When the drone is folded for the road, something has to hold each arm against the frame. That is this part's job. The operator swings the arm in and it stays; a pull at the arm's end frees it, with no tools.

It mounts on the outer face of a side beam, an aluminium box 50 mm high, 30 mm wide, with 2 mm walls. Take the centre of that face as datum. Two M5 sleeve nuts through the beam take the screws, 18 mm to either side of the datum on a line square to the folded arm. The arm is a 50 mm carbon tube. Folded, its axis lies 76 mm outboard and 59 mm to one side of the beam's centre line, in height. Seen from the side it crosses the beam at 19.7°. Seen from above it leans 4° outward, toward its far end. It arrives moving inboard.

The arm weighs about 6.6 kg, mostly at its far end, 775 mm from the hinge on the front arms and 669 mm on the rear ones. The clip sits 210 mm from the hinge. The tube mustn't be scratched. Outdoor use; 120,000 a year.

A latch would need another hand movement, so the clip is a springy C, moulded in one piece. TPU of 64 Shore D is stiff enough to stand 76 mm off the beam and soft enough not to mark carbon.

- **Grip:** the bore is 51 mm, and 51.3 mm at its ends. The tube's lean takes up 18 × tan 4° = 1.3 mm, so it touches lightly there. The mouth faces outboard and is 43 mm wide, so the jaws open by 7 mm as the tube passes. Sloping lips lead it in.
- **Release:** a pull at the arm's end has 775 / 210 = 3.7 times the leverage of one at the clip, and 669 / 210 = 3.2 times on a rear arm. A jolt has it too: half a g sideways, a usual allowance for loads on the road, is 6.6 × 9.81 / 2 = 32 N at the arm's end and up to 120 N at the clip. The actual force needs testing, and the arm mustn't come free below that.
- **Body:** 18 mm wide. Pockets from both faces leave a 3.6 mm web and ribs behind the bore, which avoids thick sections that sink and cool slowly. Left solid, the stem from foot to C and the two jaws would be up to 9 mm thick, so each has a pocket 3 mm wide along its middle, from both faces down to the same web, which leaves walls of 2 to 4 mm. The stem's pocket stops at the foot, which keeps its full thickness.
- **Foot:** 5 mm thick, with two 5.5 mm holes 36 mm apart for M5 screws. A slide forms them.

The part in CadQuery (millimetres):

```python
"""Arm clip. A ribbed C of 64 Shore D into which the folded arm snaps."""

import math
import cadquery as cq

SIDES, FRONT, REAR = (1, -1), 0, 1
HINGE_X, HINGE_Y, HINGE_Z = 242, (-270, 325), (492, 600)
RAKE, DIHEDRAL, SWEEP, FOLD = 7, 2, 34, 120  # the hinges lean back and inward, so that folded arms stack
TUBE_D = 50
BEAM_DEPTH = 64
BEAM_BACK = BEAM_DEPTH / 2
RAIL_X = 165
RAIL_W = 30
RAIL_BOLT = 18
SHOE_BASE = 6
CLIP_REACH, CLIP_W, CLIP_FOOT, CLIP_MOUTH = 210, 18, 5, 43
X, Y, Z = cq.Vector(1, 0, 0), cq.Vector(0, 1, 0), cq.Vector(0, 0, 1)


def sin(angle):
    return math.sin(math.radians(angle))


def cos(angle):
    return math.cos(math.radians(angle))


def tan(angle):
    return math.tan(math.radians(angle))


def shift(x, y, z):
    return cq.Location(cq.Vector(x, y, z))


def turn(axis, angle):
    return cq.Location(cq.Vector(0, 0, 0), axis, angle)


def point(frame, x=0, y=0, z=0):
    return cq.Vector(*(frame * shift(x, y, z)).toTuple()[0])


def way(frame, direction):
    return point(frame, *direction.toTuple()) - point(frame)


def about_x(half):
    """An outline from its half on one side of the x axis."""
    return half + [(p[0], -p[1], *p[2:]) for p in half[::-1] if p[1]]


def corners(points):
    """Each corner of an outline, with its radius and the directions to its two neighbours."""
    spots = [cq.Vector(p[0], p[1], 0) for p in points]
    return [(b, p[2] if len(p) > 2 else 0, (a - b).normalized(), (c - b).normalized())
            for p, a, b, c in zip(points, spots[-1:] + spots, spots, spots[1:] + spots)]


def outline(points, z):
    """The wire through corners (x, y) or (x, y, radius), at height z."""
    turns, edges = [], []
    for at, r, u, v in corners(points):
        at = at + Z * z
        half = math.degrees(u.getAngle(v)) / 2
        if r:
            turns.append((at + u * (r / tan(half)), at + (u + v).normalized() * (r / sin(half) - r), at + v * (r / tan(half))))
        else:
            turns.append((at,))
    for bend, following in zip(turns, turns[1:] + turns):
        if len(bend) > 1:
            edges.append(cq.Edge.makeThreePointArc(*bend))
        if (bend[-1] - following[0]).Length > 1e-6:
            edges.append(cq.Edge.makeLine(bend[-1], following[0]))
    return cq.Wire.assembleEdges(edges)


def inset(points, by):
    """The same outline, moved inward."""
    sense = math.copysign(1, sum(a[0] * b[1] - a[1] * b[0] for a, b in zip(points, points[1:] + points)))
    moved = []
    for at, r, u, v in corners(points):
        bend = sense * v.cross(u).z
        at = at + (u + v) * (by / bend)
        moved.append((at.x, at.y, max(r - by * math.copysign(1, bend), 0.3) if r else 0))
    return moved


def pad(points, z0, z1, draft):
    """An outline drawn out from z0 to z1, narrowing by the draft."""
    top = inset(points, abs(z1 - z0) * tan(draft))
    return cq.Workplane(obj=cq.Solid.makeLoft([outline(points, z0), outline(top, z1)], True))


def twin_pad(points, half, draft):
    """An outline drawn out both ways from a parting plane."""
    ends = inset(points, half * tan(draft))
    wires = [outline(p, z) for z, p in ((-half, ends), (0, points), (half, ends))]
    return cq.Workplane(obj=cq.Solid.makeLoft(wires, True))


def beam_frame(end):
    return shift(0, HINGE_Y[end], HINGE_Z[end]) * turn(X, -RAKE)


def web_frame(end):
    """A cross beam's own axes: its web lies toward +y, and faces the tank."""
    return beam_frame(end) * turn(X, 180 * end)


def fold_sense(end):
    return 1 - 2 * end


def arm_frame(end):
    """x runs out along the open arm, z up its hinge."""
    return beam_frame(end) * shift(HINGE_X, 0, 0) * turn(Y, -DIHEDRAL) * turn(Z, -fold_sense(end) * SWEEP)


def root_frame(end):
    """The arm's axes, turned over where needed so that it folds toward +y."""
    return arm_frame(end) * turn(X, 90 - 90 * fold_sense(end))


def clip_frame(end):
    """On the side beam's outer face, where the folded arm passes: x outboard, y from the beam toward the arm."""
    y = point(root_frame(end) * turn(Z, FOLD), CLIP_REACH, 0, 0).y
    centre = point(RAIL, RAIL_X + RAIL_W / 2, (y - point(RAIL).y) / cos(RAIL_SLOPE), 0)
    return cq.Location(cq.Plane(origin=centre, xDir=X, normal=X.cross(way(web_frame(end), Z * -1))))


RAIL_ENDS = [point(web_frame(end), 0, BEAM_BACK + SHOE_BASE, 0) for end in (FRONT, REAR)]
RAIL_SLOPE = math.degrees((RAIL_ENDS[1] - RAIL_ENDS[0]).getAngle(Y))
RAIL = cq.Location((RAIL_ENDS[0] + RAIL_ENDS[1]) * 0.5) * turn(X, RAIL_SLOPE)


def clip_seat():
    """The folded tube's axis, in an arm clip's own axes."""
    seat = cq.Vector(0, 0, 0)
    for end in (FRONT, REAR):
        folded = clip_frame(end).inverse * root_frame(end) * turn(Z, FOLD)
        along, start = way(folded, X), point(folded)
        seat = seat + (start - along * (start.z / along.z)) * 0.5
    return seat


seat, r = clip_seat(), TUBE_D / 2 + 0.5
jaws = [(-20, -34, 0), (12, -33, 5), (18, -23, 0), (18, 23, 0), (12, 33, 5), (-34, 33, 10), (-47, 20, 10), (-47, -25, 3)]
# Pockets along the middle of the stem and of one jaw
stem_pocket = [(CLIP_FOOT - seat.x, -31), (-46, -31), (-46, -28), (CLIP_FOOT - seat.x, -28)]
jaw_pocket = [(-10, 27.8), (6, 27.8), (11, 25.9), (12, 28.7), (6.5, 30.8), (-10, 30.8)]

clip = twin_pad([(0, -25), (CLIP_FOOT, -25), (CLIP_FOOT, 25, 1), *((seat.x + x, seat.y + y, k) for x, y, k in jaws), (0, 34, 3)], CLIP_W / 2, 0.5)
bore = (
    cq.Workplane("XZ")
    .polyline(about_x([(r, 0), (r + 0.15, CLIP_W / 2), (0, CLIP_W / 2)]))
    .close()
    .revolve(360, (0, 0, 0), (0, 1, 0))
)
clip = clip.cut(bore.translate(seat))
mouth = twin_pad(about_x([(22, 26.5), (14.5, CLIP_MOUTH / 2), (0, CLIP_MOUTH / 2)]), CLIP_W / 2, -1)
clip = clip.cut(mouth.translate(seat))
for pocket in (stem_pocket, jaw_pocket, [(x, -y) for x, y in jaw_pocket],
               [(-43, 2), (-29.5, 2), (-26, 15), (-43, 15)], [(-42, 18.5), (-23.5, 18.5), (-12, 29), (-32, 29)],
               [(-43, -15), (-26, -15), (-29.5, -2), (-43, -2)], [(-43, -30), (-12, -29.5), (-23.5, -18.5), (-43, -18.5)]):
    for s in SIDES:
        clip = clip.cut(pad([(x, y, 1.2) for x, y in pocket], s * CLIP_W / 2, s * 1.8, 1.5).translate(seat))
bolts = (
    cq.Workplane("YZ", origin=(-1, 0, 0))
    .pushPoints([(s * RAIL_BOLT, 0) for s in SIDES])
    .circle(5.5 / 2)
    .extrude(CLIP_FOOT + 2)
)
clip = clip.cut(bolts)

result = clip
```
